- Outer side plate of a toothed wheel on a pool robot; it stops a rubber-like track from walking off.
- Datum: end face of the wheel's drum, on the axis, outward positive.
- Drum: acetal, end face between radii 22.2 and 26.7 mm.
- Hub: acetal, 13 mm across, from a shoulder at -5 to +2.4 mm, with slight draft.
- Track: 22 mm wide, its edge 0.5 mm inside the datum; its back runs at radius 30.4 mm.
- A fixed arm stands at +2.9 mm level with the axis, and leans in to +2.7 mm at its top edge. The bush in it faces the hub at +2.8 mm.
- The drum is hollow inside radius 22 mm and must flood and drain through this part.
- Track pushes sideways: allow 25 N. Speed 53 rpm, under water.
- Never removed. 80,000 a year.

The plate has to go on after the wheel is moulded, because the drum's grooves are open at this end. It is acetal like the hub, so the two can be welded by ultrasound, and it needs only a plain two-plate mould.

The disc is 66 mm across and stands 2.6 mm above the track's back. At 2 mm thick it leaves 0.7 mm to the arm where that leans in most. The hub meets the bush after 0.4 mm of end play, so 0.3 mm is still left there.

A collar 17.5 mm across reaches 4.8 mm down the hub. It keeps the disc square when the track pushes on its rim. Near the outer face the bore narrows to 12.6 mm. That is about 0.15 mm a side smaller than the hub, and this overlap melts into a shear joint 1.6 mm deep.

Six 7 mm holes at radius 17 mm open into the hollow drum, so that it floods and drains.

The part in build123d (millimetres):

```python
"""Wheel flange."""

from math import radians, tan
from build123d import *

DRAFT = 0.6
LEAD_IN = 0.7
SHEAR = 0.15
FLANGE_T = 2
FLOOD_R, FLOOD_D, FLOOD_ANGLE = 17, 7, 60  # the rollers flood and drain through their wheels and flanges
CUT = Mode.SUBTRACT


def outline(*points, r=0):
    with BuildSketch() as shape:
        Polygon(*points, align=None)
        if r:
            fillet(shape.vertices(), r)
    return shape.sketch


def revolved(profile, on=Plane.XY, mode=Mode.ADD):
    """Revolves a sketch, or a list of (radius, height), about the plane's normal."""
    section = Plane.XZ.location * (outline(*profile) if isinstance(profile, list) else profile)
    add(on.location * revolve(section, Axis.Z, mode=Mode.PRIVATE), mode=mode)


def boss(d, start, end, at=(0, 0), on=Plane.XY, draft=DRAFT, bore=0, mode=Mode.ADD):
    """A round boss, d across at start. With a bore it is a tube, drafted inside too."""
    lean = abs(end - start) * tan(radians(draft))
    profile = [(bore / 2, start), (d / 2, start), (d / 2 - lean, end), (bore and bore / 2 + lean, end)]
    revolved(profile, Plane(on.from_local_coords(at), on.x_dir, on.z_dir), mode)


def hole(d, start, end, at=(0, 0), on=Plane.XY, draft=0):
    boss(d, start, end, at, on, draft, mode=CUT)


def lead_in(d, mouth, way, at=(0, 0), on=Plane.XY):
    """Chamfers the mouth of a bore that runs in along way, 1 or -1."""
    hole(d + 2 * LEAD_IN, mouth, mouth + way * (LEAD_IN + 0.3), at, on, 45)


WHEEL_HUB_D = 13


def flood_holes(wall):
    with PolarLocations(FLOOD_R, 6, FLOOD_ANGLE):
        hole(FLOOD_D, 0, wall)


with BuildPart() as flange:
    boss(66, 0, FLANGE_T)
    boss(WHEEL_HUB_D + 4.5, 0, -4.8)
    hole(WHEEL_HUB_D + 0.1, -4.8, 0.4, draft=DRAFT)
    hole(WHEEL_HUB_D - 0.12 - 2 * SHEAR, 0.4, FLANGE_T)  # shear joint on the wheel's hub
    lead_in(WHEEL_HUB_D, -4.8, 1)
    flood_holes(FLANGE_T)

result = flange.part
```
